Turning a knob on this part sets how deep a cable stripper's blade cuts. It pushes a sliding blade carrier down and lifts it again. Heights are measured down from the top plate's upper face.

- Top plate: M12 thread, 19 mm long. This part enters it from below.
- Above the plate it carries two M12 nuts, 10.8 mm thick each, and a knob with 18 mm of M12 thread.
- Carrier: the top of a washer (8.4 mm bore, 1.6 mm thick) takes the push, and travels from 19 to 97.8 mm. Below the washer is a bridge 6.4 mm thick with an 8.5 mm hole.
- Under the bridge, a 15 mm washer, 1 mm thick, and an M5 x 10 screw lift the carrier. This part must turn freely in it.
- Cutting pushes up with 800 N; lifting is light.
- Depth is set by hand to 0.1 mm, and must hold.
- Dust, weekly grease.
- 4,000 a year.

The screw has to push hard, lift lightly and turn freely in the carrier. A shoulder does the pushing and a thin tip the lifting.

The tip is 8 mm in diameter and 8.4 mm long, 0.4 mm more than washer and bridge together. The lifting washer therefore tightens on the tip and not on the bridge. Cutting always pushes upwards, so this play does not change the depth. An M5 thread 11 mm deep in the tip takes the screw's 9 mm.

Even if only the thread's 9.85 mm core bears on the washer, 800 N / 20.8 mm² is 38 MPa, which suits C45 steel.

The M12 thread is 138 mm long: 97.8 mm down to the lowest setting, 21.6 mm for the nuts and 18.6 mm for the knob and a little slack. It runs right to the shoulder, which rises level with the plate's underside. At 1.75 mm a turn, 0.1 mm is 21°, and a lead angle of 3° locks itself.

A die head cuts the thread on bright rod; then the tip is turned and tapped, and the screw blackened.

CAD program (CadQuery, mm):

```python
"""Depth screw. M12 above the shoulder on z = 0; the tip below it turns in the carrier."""

import cadquery as cq

PITCH = {4: 0.7, 5: 0.8, 6: 1, 8: 1.25, 12: 1.75}  # ISO metric coarse
CORE = {4: 3.3, 5: 4.2, 6: 5, 8: 6.8, 12: 10.2}  # tap drills
WASHER_T = 1.6
BRIDGE_WEB = 6.4
TIP_D = 8
TIP_PLAY = 0.4
TIP_THREAD = 11
TIP_L = WASHER_T + BRIDGE_WEB + TIP_PLAY
SCREW_L = 138


def drilled(d, thread):
    """Depth of the drilled hole under a blind thread."""
    return thread + 3 * PITCH[d]


screw = (
    cq.Workplane("XZ")
    .polyline([(0, -TIP_L), (TIP_D / 2, -TIP_L), (TIP_D / 2, 0), (6, 0), (6, SCREW_L - 1), (5, SCREW_L), (0, SCREW_L)])
    .close()
    .revolve(360, (0, 0), (0, 1))
    .faces("<Z")
    .workplane()
    .cboreHole(CORE[5], 5, TIP_THREAD, drilled(5, TIP_THREAD))
)

result = screw
```
